Ten bench stands a year need a bottom plate that carries an upright post and a box of 5 mm sheet walls, and keeps a robotic hand from nosing over. Measured in mm from the post's axis, x forward, the post's block takes M3 screws at (±11, ±23), wall tabs 30 wide enter at (90, ±60), (−120, ±60), (45, ±120) and (−75, ±120), and a platform above covers x −130 to 100 and y ±130. The plate stands on four 18 mm rubber feet, through which M4 bench screws must be driven from above; the product weighs 16 N, centred at x 11, and must stand unfastened under 10 N down at x 244, within 300 by 340 mm of indoor bench.

The front feet decide the outline. At x 128 the load's lever is 116 mm and the weight's is 117, so 10 × 116 = 1160 N mm stands against 16 × 117 = 1870. The plate therefore reaches x 140, 40 mm ahead of the platform.

The bench screws need a driver from above, so each foot sits under a rounded ear, 24 mm wide, with its centre at y ±142. That is 12 mm outside the platform's edge. A 5 mm hole passes the M4 screw directly over the foot, so tightening clamps the sheet without bending it.

I cut the plate from 5 mm acrylic by laser, which makes outline, slots and holes in one pass. Acrylic sheet varies in thickness, so the slots are 5.5 mm across for a 5 mm wall, and 30.4 long for a 30 mm tab. The block's holes are 4 mm for M3. The inner corners at the ears have a 6 mm radius, because a sharp one would start a crack.

The part in OpenSCAD (millimetres):

```openscad
// Floor plate.

$fn = 96;

FIT = 0.2;  // at each end of a wall tab, in its slot
SHEET_PLAY = 0.5;
SHEET_T = 5;
// the platform's middle, length, width and corner radius; DECK_X and UPRIGHT_X count from the hand's wrist
DECK_X = -80;
DECK_L = 230;
DECK_W = 260;
DECK_R = 6;
WALL_INSET = 10;
WALL_TAB = 30;
TAB_SPACING = 120;
APRON = 40;  // the floor plate reaches this much further forward, under the hand
// each foot stands under an ear of the floor plate, this far outside the platform, where a driver reaches it
EAR_W = 24;
EAR_REACH = 12;
BENCH_HOLE_D = 5;
UPRIGHT_X = -65;
BLOCK_BOLTS = [for (x = [-11, 11], y = [-23, 23]) [x, y]];
BOLT_HOLE_D = 4;
WALL_X = DECK_L / 2 - WALL_INSET;
WALL_Y = DECK_W / 2 - WALL_INSET;
FLOOR_X = DECK_X - UPRIGHT_X + APRON / 2;
FOOT_SPACING = [DECK_L + APRON - EAR_W, DECK_W + 2 * EAR_REACH];
FEET = [for (end = [-1, 1], side = [-1, 1])
    [FLOOR_X + end * FOOT_SPACING[0] / 2, side * FOOT_SPACING[1] / 2]];

// Platform or floor plate, from the upright's axis, with slots for the walls and holes for a block.
module deck() {
    linear_extrude(SHEET_T)
        difference() {
            children();
            translate([DECK_X - UPRIGHT_X, 0])
                for (i = [-1, 1], j = [-1, 1]) {
                    translate([i * WALL_X, j * TAB_SPACING / 2])
                        square([SHEET_T + SHEET_PLAY, WALL_TAB + 2 * FIT], center = true);
                    translate([i * TAB_SPACING / 2, j * WALL_Y])
                        square([WALL_TAB + 2 * FIT, SHEET_T + SHEET_PLAY], center = true);
                }
            for (p = BLOCK_BOLTS)
                translate(p) circle(d = BOLT_HOLE_D);
        }
}

module outline() {
    difference() {
        // round the inner corners between the ears and the plate
        offset(r = -DECK_R) offset(delta = DECK_R)
            translate([FLOOR_X, 0]) {
                square([DECK_L + APRON, DECK_W], center = true);
                for (end = [-1, 1])
                    hull()
                        for (side = [-1, 1])
                            translate([end * FOOT_SPACING[0] / 2, side * FOOT_SPACING[1] / 2])
                                circle(d = EAR_W);
            }
        for (p = FEET)
            translate(p) circle(d = BENCH_HOLE_D);
    }
}

deck() outline();
```
